A driverless indoor carrier needs cross-walls, two each and 600 a year, that tie its side frames together and hold deck, covers and switchgear, under 1.5 kN from the lift and 250 N knocks on the covers. From centreline, floor and the frames' end faces: frames x=±132 to ±140, ending at y=0; base plate top z=38, M8 at x=±24 and ±130, y=25; deck underside z=282, M4 at x=±256, y=−17; covers' inner faces x=±278, M4 at y=23, z=110, 186 and 258; units outside, M4 at x=±168, z=162 and 218; x=246, z=126 and 238; x=−234 and −260, z=184. A 158 mm wide battery lifts out through the wall from z=63, a rocker (x=±186 to ±198) swings up to z=144, pan skirts (x=±196 to ±200) sink to z=218, at the front the lift motor (x=60 to 120, z=144 to 204) passes through the wall, and a scanner needs the −x flank open beyond y=13, z=204 to 219.

Base plate, covers and deck lie square to this wall, so I make it from one sheet with flanges bent for them. I use 4 mm S235: it welds to the frames, and an M4 thread gets over five turns in it, so the covers need no nuts.

The battery and the lift motor set the large opening. It is 260 mm wide, which leaves 10 mm beside the motor, it is open at the top, and its sill at z=60 lies 3 mm under the battery. Corners of 36 mm radius lead the load from the uprights into the sill. The foot flange below is 40 mm deep and takes four M8 screws in 9 mm holes.

Notches 28 mm wide and up to z=150 let the rocker swing. Slots from z=212 upwards take the skirts with 6 mm left beneath them. The −x flange is notched for the scanner. All of this is laser-cut in the flat, and one shape serves both ends.

CAD program (build123d, mm):

```python
"""Bulkhead, drawn as the front one. Here y counts from the carrier's middle, so the frames end at y=215; the rear one is turned half round."""

import math
from build123d import *

BODY_W = 560
BODY_L = 810
DECK_Z, DECK_T = 285, 3
FRAME_TOP = DECK_Z - DECK_T
COVER_T = 2
SCAN_Z = 211.5
SCAN_H = 15
SCAN_OPEN = 228
HAT_Z = (94, 274)
COVER_SCREW_Y, COVER_SCREW_Z, SIDE_SCREW_Z = 238, 186, (110, 258)
DECK_SCREW_X, DECK_SCREW_Y = 256, 198
BASE_Z, BASE_T = 30, 8
BASE_TOP = BASE_Z + BASE_T
FRAME_Y = 215
BULKHEAD_T, BULKHEAD_OPEN, BULKHEAD_FOOT, BULKHEAD_SILL, BULKHEAD_R, FLANGE_W = 4, 130, 142, 60, 36, 40
FRAME_SCREW_X, FRAME_SCREW_Y = (-130, -24, 24, 130), 240  # a straight driver passes the lift motor on either side
SWITCHGEAR_X, SWITCHGEAR_Z, SWITCHGEAR_PITCH = 168, 190, 56
SAFETY_X = 246
SAFETY_Z = 182
SAFETY_PITCH = 112
SHELF_T = 3
SHELF_SCREW_X, SHELF_SCREW_Z = (234, 260), 184
ROCKER_X = 192
STROKE = 60
CAM_TURN = 60
THROW = STROKE / 2
RISE = round(THROW * (1 - math.cos(math.radians(CAM_TURN))), 3)  # what is left of the stroke above the pan
PAN_Z = 358
PAN_W = 400
PAN_SKIRT = 95
CUT = Mode.SUBTRACT
BOTH = (1, -1)


def facing(point, normal):
    """A place whose z looks along normal, with y upward where it can be."""
    across = Vector(0, 0, 1).cross(Vector(normal))
    return Plane(point, x_dir=across if across.length > 0.01 else (1, 0, 0), z_dir=normal).location


def each(outer, inner):
    return [a * b for a in outer for b in inner]


def at_x(x):
    return Plane.YZ.offset(x)


def at_y(y):
    return Plane.XZ.offset(-y)


def at_z(z):
    return Plane.XY.offset(z)


SAFETY = facing((SAFETY_X, FRAME_Y + BULKHEAD_T, SAFETY_Z), (0, 1, 0))
SAFETY_SCREWS = [Pos(0, s * SAFETY_PITCH / 2, 4) for s in BOTH]
FRAME_SCREWS = [Pos(x, FRAME_SCREW_Y, BASE_TOP + BULKHEAD_T) for x in FRAME_SCREW_X]
SHELF_SCREWS = [facing((-x, FRAME_Y + BULKHEAD_T + SHELF_T, SHELF_SCREW_Z), (0, 1, 0)) for x in SHELF_SCREW_X]


def outline(points, plane=Plane.XY):
    """A closed sketch through points (x, y), rounded where one has a radius as its third number."""
    with BuildSketch(plane) as sketch:
        Polygon(*[p[:2] for p in points], align=None)
        for x, y, radius in [p for p in points if len(p) == 3]:
            fillet(sketch.vertices().sort_by_distance((x, y, 0))[0], radius)
    return sketch.sketch


def between(x0, x1, y0, y1, plane=Plane.XY, radius=0):
    x0, x1, y0, y1 = min(x0, x1), max(x0, x1), min(y0, y1), max(y0, y1)
    return outline([(*p, radius) if radius else p for p in ((x0, y0), (x1, y0), (x1, y1), (x0, y1))], plane)


def bent(points, thick, plane=Plane.XY, radius=None):
    """The section of a bent sheet: its left face runs through points, the metal lies to their right. radius is the inner one."""
    ways = [(Vector(b) - Vector(a)).normalized() for a, b in zip(points, points[1:])]
    radius, left, right = radius or thick, [], []
    for point, a, b in zip(points, [ways[0], *ways], [*ways, ways[-1]]):
        other = Vector(point) + Vector(a.Y + b.Y, -a.X - b.X) * (thick / (1 + a.dot(b)))
        turn = a.cross(b).Z
        radii = [(), ()] if abs(turn) < 1e-6 else [(radius,), (radius + thick,)][::1 if turn > 0 else -1]
        left.append((*point, *radii[0]))
        right.append((other.X, other.Y, *radii[1]))
    return outline(right + left[::-1], plane)


def bore(places, diameter, reach=12):
    """Plain or tapped holes through the walls that lie within reach of each place."""
    with Locations(*places):
        Cylinder(diameter / 2, 2 * reach, mode=CUT)


bend, out = 2 * BULKHEAD_T, FRAME_Y + BULKHEAD_T
side, foot = BODY_W / 2 - COVER_T, BULKHEAD_FOOT
with BuildPart() as bulkhead:
    extrude(between(bend - side, side - bend, BASE_TOP, FRAME_TOP - bend, at_y(out)), BULKHEAD_T)
    extrude(between(-BULKHEAD_OPEN, BULKHEAD_OPEN, BULKHEAD_SILL, DECK_Z + 2 * BULKHEAD_R, at_y(out), BULKHEAD_R), BULKHEAD_T, mode=CUT)
    extrude(between(-foot - 4, foot + 4, 0, BASE_TOP + bend, at_y(out)), BULKHEAD_T, mode=CUT)
    extrude(bent([(FRAME_Y + FLANGE_W, BASE_TOP), (FRAME_Y, BASE_TOP), (FRAME_Y, BULKHEAD_SILL)], BULKHEAD_T, Plane.YZ), foot, both=True)
    for s in BOTH:
        extrude(bent([(s * side, FRAME_Y + FLANGE_W), (s * side, FRAME_Y), (s * (side - 2 * bend), FRAME_Y)][::s], BULKHEAD_T, at_z(HAT_Z[0])), FRAME_TOP - bend - 2 - HAT_Z[0])
        extrude(between(s * (ROCKER_X - 14), s * (ROCKER_X + 14), 0, 150, at_y(out), 6), BULKHEAD_T, mode=CUT)  # the rocker swings here
        extrude(between(s * (PAN_W / 2 - 10), s * (PAN_W / 2 + 4), PAN_Z + RISE - STROKE - PAN_SKIRT - 6, DECK_Z, at_y(out), 4), BULKHEAD_T, mode=CUT)  # the pan's skirt sinks here
        ear = (PAN_W / 2 + 6, side - bend - 2)
        extrude(bent([(out - FLANGE_W + 4, FRAME_TOP), (out, FRAME_TOP), (out, FRAME_TOP - 2 * bend)], BULKHEAD_T, at_x(s * sum(ear) / 2)), (ear[1] - ear[0]) / 2, both=True)
        bore([Pos(s * DECK_SCREW_X, DECK_SCREW_Y, FRAME_TOP)], 4)
        bore([facing((s * side, COVER_SCREW_Y, z), (s, 0, 0)) for z in (COVER_SCREW_Z, *SIDE_SCREW_Z)], 4)
    extrude(between(-BODY_W, 2 * bend - side, SCAN_OPEN, BODY_L, at_z(SCAN_Z)), SCAN_H / 2, both=True, mode=CUT)  # the scanner looks along the flank here
    bore(SHELF_SCREWS + each([SAFETY], SAFETY_SCREWS), 4)
    bore([facing((s * SWITCHGEAR_X, out, SWITCHGEAR_Z + k * SWITCHGEAR_PITCH / 2), (0, 1, 0)) for s in BOTH for k in BOTH], 4)
    bore(FRAME_SCREWS, 9)

result = bulkhead.part
```
